Under the overhanging front of a stage light, the left front corner needs closing in above the rubber foot. Distances are outwards from the light's centreline, y rearwards from its mid-depth, and z up from the base plate's underside.

- It screws to an upright tab of the base whose front face is at y -114, with M3 nuts at 226 and 238 out, z 11. Heads must be flush.
- The base plate's edge beside it runs from (218.5, -110) back to (197.5, -43). Cover this edge from outside.
- The front wall's underside is at z 44.
- The end cover's edge is at 251 out.
- The foot, 29 mm across, stands under the base plate at (231, -95).
- It carries no load beyond knocks from boots and cases.
- 2,000 a year, and as many mirrored for the right.

A knock is the only load, so a single folded sheet will do: 2 mm DC01 steel, laser cut, bent once, countersunk, tumbled to take off the edges and powder coated.

The front face lies at y -116, flat on the tab, and runs from 217 to 250.5 mm out, which leaves 0.5 mm to the end cover. A bend of 73 degrees then turns the sheet back along the base plate's slanting edge for 74 mm, ending at (195.4, -45). This hides the edge from the front, and the second leg stiffens the first. A 67 mm leg would stop 8 mm short of the edge's rear end, which would stay bare when seen aslant. At 74 mm the leg covers all but the last 1 mm and still clears the plate.

The post is 43.5 mm high, 0.5 mm short of the front wall, so neither part forces the other. Two countersunk M3 screws 12 mm apart keep it from turning and sit flush.

The model, in CadQuery:

```python
"""Left post. Here z starts at the ground, 17 mm below the base plate's underside, and x is negative on this side."""

import math

import cadquery as cq

FLOOR = 17
WIDE = 250.5  # the post's outer end
SKIN = 2
CHIN = 61
POST_Y, POST_X, POST_END = -116, 217, (195.4, -45)
CLEAR = {2.5: 2.9, 3: 3.4, 4: 4.5, 5: 5.5, 6: 6.6}
CSK_D = {3: 6.8, 4: 9.1}

POST_SCREWS = [(-x, 28) for x in (226, 238)]

height = CHIN - 0.5 - FLOOR
run, rise = POST_X - POST_END[0], POST_END[1] - POST_Y
length = math.hypot(run, rise)
nx, ny = rise / length, run / length  # across the slanted leg
inner_x = POST_X + SKIN * nx / (1 + ny)

# a folded sheet seen along its bend
post = (
    cq.Workplane("XY", origin=(0, 0, FLOOR))
    .polyline(
        [
            (-POST_END[0], POST_END[1]),
            (-POST_X, POST_Y),
            (-WIDE, POST_Y),
            (-WIDE, POST_Y + SKIN),
            (-inner_x, POST_Y + SKIN),
            (-POST_END[0] - SKIN * nx, POST_END[1] + SKIN * ny),
        ]
    )
    .close()
    .extrude(height)
)
middle = FLOOR + height / 2
post = (
    post.edges("|Z")
    .edges(cq.selectors.NearestToPointSelector((-POST_X, POST_Y, middle)))
    .fillet(2 * SKIN)
)
post = (
    post.edges("|Z")
    .edges(cq.selectors.NearestToPointSelector((-inner_x, POST_Y + SKIN, middle)))
    .fillet(SKIN)
)

result = (
    post.copyWorkplane(cq.Workplane("XZ", origin=(0, POST_Y, 0)))
    .pushPoints(POST_SCREWS)
    .cskHole(CLEAR[3], CSK_D[3], 90, depth=2 * SKIN)
)
```
